- A housing behind a welding robot's base, in which the cables from the controller turn into the arm.
- Datum: centre of the base's flat rear face. Four M6 threads there, on 164 × 102 mm, round a cable opening about 156 × 82 mm, whose middle is 8 mm below the datum.
- Rear: a steel connector plate, 184 × 120 mm, stands 85 mm behind the base on four M5 screws at 140 × 106 mm. Its sockets reach up to 32 mm inward, and a cable lug on one of them 73 mm; cable loops need the rest. Two of the M4 screws that hold the sockets end level with the plate's inner face, over the housing's rim: seen from behind, 70 mm to the left of the datum, 41.5 mm above and below it.
- Top: 63 mm above the datum, a flat seat for a moulded cover, 80 × 140 mm, on four M4 at 66 × 126 mm. Under it sit a circuit board (four M3 at 27 × 75 mm) and a battery (two M3). The battery's lead plugs into the board, whose wires go down into the box. The cables' screens are earthed through the board's screws and this housing.
- Dust and spatter outside; no load but cable pull.
- 1,500 a year.

This is a short tube with two open ends, so it is gravity die cast in A356 round one steel core that draws out along the cable direction. Outside and inside both taper by 1.2°. At 1,500 a year a steel mould is reasonable, and only the two ends and the top need milling.

The body is 188 × 124 mm with 7 mm side walls. The top is about 12 mm thick, because the M3 and M4 threads for board and cover must end blind in it. The room's corners are cut off by 26 mm, which leaves solid metal for two sets of screws. Four long M6 run through to the base with their head seats 7 mm below the rear face, and the M5 threads for the plate sit beside them. The plate then covers the M6 heads.

A slot of 20 × 76 mm in the top, with corners of 8 mm radius, lets the board's wires down. Tumbling takes off the burrs before painting. The threads and milled faces are masked from the paint, as the screens' earth path runs through them.

The part in build123d (millimetres):

```python
"""Connector box. The brief's datum is at (-200, 0, 63); the rear is toward -X, and +Z is up."""

import functools
import math
from collections import namedtuple
from build123d import *

Pocket = namedtuple("Pocket", "name way floor top size at island fit corner boss lead", defaults=([(0, 0)], 0, False, 10, 0, True))  # island: all round it is cleared; boss: it stands in a bore
Holes = namedtuple("Holes", "name way level at d depth kind", defaults=("through",))  # through, reamed, dowel, tapped, tapped through


def corners_of(width, height, centre=(0, 0)):
    return [(centre[0] + a * width / 2, centre[1] + b * height / 2) for a, b in ((1, 1), (-1, 1), (-1, -1), (1, -1))]


STOCK = 3  # on cast faces that are machined
LEAD_IN = 0.5
PITCH = {3: 0.5, 4: 0.7, 5: 0.8, 6: 1.0, 8: 1.25, 10: 1.5, 12: 1.75, 14: 1.5, 16: 2.0, 20: 1.5, 24: 1.5}  # ISO 261; M14, M20 and M24 are fine
TAP_DRILL = {3: 2.5, 4: 3.3, 5: 4.2, 6: 5.0, 8: 6.8, 10: 8.5, 12: 10.2, 14: 12.5, 16: 14.0, 20: 18.5}
TUNNEL_END = -200
BOX_MIDDLE = (0, 63)
BOX_SCREWS = corners_of(164, 102, BOX_MIDDLE)
BOX_END, BOX_SIZE, BOX_WALL, BOX_TOP = -285, (188, 124), 7, 126
BATTERY_COVER = (80, 140)
BATTERY_COVER_AT = (-243, -12)
BATTERY_COVER_SCREWS = corners_of(66, 126)
BOARD_AT = (-258, 2)
BOARD_SCREWS = corners_of(27, 75)
BATTERY_AT, BATTERY_SCREWS = (-243, -61), [(-17, 0), (17, 0)]
WIRE_SLOT, WIRE_SLOT_AT = (20, 76), (-224, 2)
PLATE_SCREWS, BOX_HEAD_SEAT = corners_of(140, 106, BOX_MIDDLE), BOX_END + 7
SOCKET_PLACES = [(54, 63), (-6, 63)]
SOCKET_SCREWS = corners_of(32, 83)
BOX_CUTS = [
    Pocket("Front face", "+X", TUNNEL_END, TUNNEL_END + STOCK, (220, 160), [BOX_MIDDLE]),
    Holes("Box screws, front half", "+X", TUNNEL_END, BOX_SCREWS, 7, 44),
    Pocket("Plate face", "-X", BOX_END, BOX_END - STOCK, (220, 160), [BOX_MIDDLE]),
    Pocket("Head seats", "-X", BOX_HEAD_SEAT, BOX_END, 11, BOX_SCREWS),
    Pocket("Reliefs for the socket screws", "-X", BOX_END + 2, BOX_END, 6, [(SOCKET_PLACES[0][0] + a, SOCKET_PLACES[0][1] + b) for a, b in SOCKET_SCREWS if a > 0]),
    Holes("Box screws, rear half", "-X", BOX_HEAD_SEAT, BOX_SCREWS, 7, 37),
    Holes("Plate screws", "-X", BOX_END, PLATE_SCREWS, 5, 10, "tapped"),
    Pocket("Cover seat", "+Z", BOX_TOP, BOX_TOP + 6, (120, 180), [BATTERY_COVER_AT]),
    Pocket("Wire slot", "+Z", BOX_TOP - 14, BOX_TOP, WIRE_SLOT, [WIRE_SLOT_AT], corner=8),
    Holes("Cover screws", "+Z", BOX_TOP, [(BATTERY_COVER_AT[0] + x, BATTERY_COVER_AT[1] + y) for x, y in BATTERY_COVER_SCREWS], 4, 8, "tapped"),
    Holes("Board and battery screws", "+Z", BOX_TOP, [(BOARD_AT[0] + x, BOARD_AT[1] + y) for x, y in BOARD_SCREWS]
          + [(BATTERY_AT[0] + x, BATTERY_AT[1] + y) for x, y in BATTERY_SCREWS], 3, 7.5, "tapped")]
WAYS = {"+X": (1, 0, 0), "-X": (-1, 0, 0), "+Y": (0, 1, 0), "-Y": (0, -1, 0), "+Z": (0, 0, 1), "-Z": (0, 0, -1)}


def spot(way, level, at=(0, 0)):
    return {"X": (level, at[0], at[1]), "Y": (at[0], level, at[1]), "Z": (at[0], at[1], level)}[way[1]]


def facing(way, level=0, at=(0, 0), spin=0):
    """A place on the face that looks along way: its z is that way."""
    return Plane(spot(way, level, at), (0, 1, 0) if way[1] == "X" else (1, 0, 0), WAYS[way]).location * Rot(0, 0, spin)


def revolved(outline, place=Location()):
    """A solid of revolution from (radius, z) points."""
    with BuildPart() as solid:
        with BuildSketch(Plane.XZ):
            with BuildLine():
                Polyline(*[p for p, q in zip(outline, [*outline[1:], outline[0]]) if math.dist(p, q) > 1e-6], close=True)
            make_face()
        revolve(axis=Axis.Z)
    return solid.part.moved(place)


def rod(diameter, z0, z1, place=Location()):
    return Solid.make_cylinder(diameter / 2, abs(z1 - z0), Plane.XY.offset(min(z0, z1))).moved(place)


def pad(size, corner, height, place=Location(), draft=0, edge=0):
    """A block with rounded corners, drafted, with a radius round its top."""
    with BuildPart() as solid:
        with BuildSketch():
            if corner * 2 >= min(size):
                SlotOverall(max(size), min(size), rotation=90 * (size[1] > size[0]))
            elif corner:
                RectangleRounded(*size, corner)
            else:
                Rectangle(*size)
        extrude(amount=height, taper=draft)
        if edge:
            fillet(solid.faces().sort_by(Axis.Z)[-1].edges(), edge)
    return solid.part.moved(place)


def drilled_depth(holes):
    return holes.depth + (3 * PITCH[holes.d] if holes.kind == "tapped" else 1.5 if holes.kind == "dowel" else 0)


def pilot_drill(holes):
    if holes.kind.startswith("tapped"):
        return TAP_DRILL[holes.d]
    return holes.d if holes.kind == "through" else round(holes.d) - (0.2 if holes.d < 13 else 0.5)


def cutter(cut):
    """What one pocket or hole takes away, with its mouth or floor on z = 0."""
    if isinstance(cut, Holes):
        r, core, deep = cut.d / 2, pilot_drill(cut) / 2, drilled_depth(cut)
        if cut.kind in ("tapped", "dowel"):
            return revolved([(0, 0), (r, 0), (r, -cut.depth), (core, -cut.depth), (core, -deep), (0, -deep - 0.6 * core)])
        return rod(cut.d, 0, -cut.depth - 0.5)
    high = abs(cut.top - cut.floor)
    if isinstance(cut.size, tuple):
        return pad(cut.size, cut.corner, high + 0.01)
    r, inner, lead = cut.size / 2, cut.island / 2, LEAD_IN * cut.fit
    if cut.island:
        return revolved([(inner, 0), (r, 0), (r, high), (inner - lead, high), (inner, high - lead)])
    return revolved([(0, 0), (r, 0), (r, high - lead), (r + lead, high), (r + lead, high + 0.01), (0, high + 0.01)])


def machine(cuts):
    """Takes faces, seats and holes out of the part that is being built."""
    for cut in cuts:
        tool, level = cutter(cut), cut.level if isinstance(cut, Holes) else cut.floor
        add([tool.moved(facing(cut.way, level, at)) for at in cut.at], mode=Mode.SUBTRACT)


@functools.cache
def box_outside():
    length, front = TUNNEL_END - BOX_END + 2 * STOCK, TUNNEL_END + STOCK
    with BuildPart() as box:
        add(pad(BOX_SIZE, 10, length, facing("-X", front, BOX_MIDDLE), 1.2))
        add(pad((BATTERY_COVER[1] + 6, 24), 4, length, facing("-X", front, (BATTERY_COVER_AT[1], BOX_TOP - 8)), 1.2))
    return box.part


@functools.cache
def box_room():
    with BuildPart() as room:
        with BuildSketch(Plane(facing("-X", TUNNEL_END + STOCK, (0, BOX_MIDDLE[1] - 2)))) as opening:
            Rectangle(BOX_SIZE[0] - 2 * BOX_WALL, BOX_SIZE[1] - 2 * BOX_WALL - 4)
            chamfer(opening.vertices(), 26)
            fillet(opening.vertices(), 8)
        extrude(amount=TUNNEL_END - BOX_END + 2 * STOCK, taper=1.2)
    return room.part


with BuildPart() as box:
    add(box_outside())
    add(box_room(), mode=Mode.SUBTRACT)
    machine(BOX_CUTS)

result = box.part
```
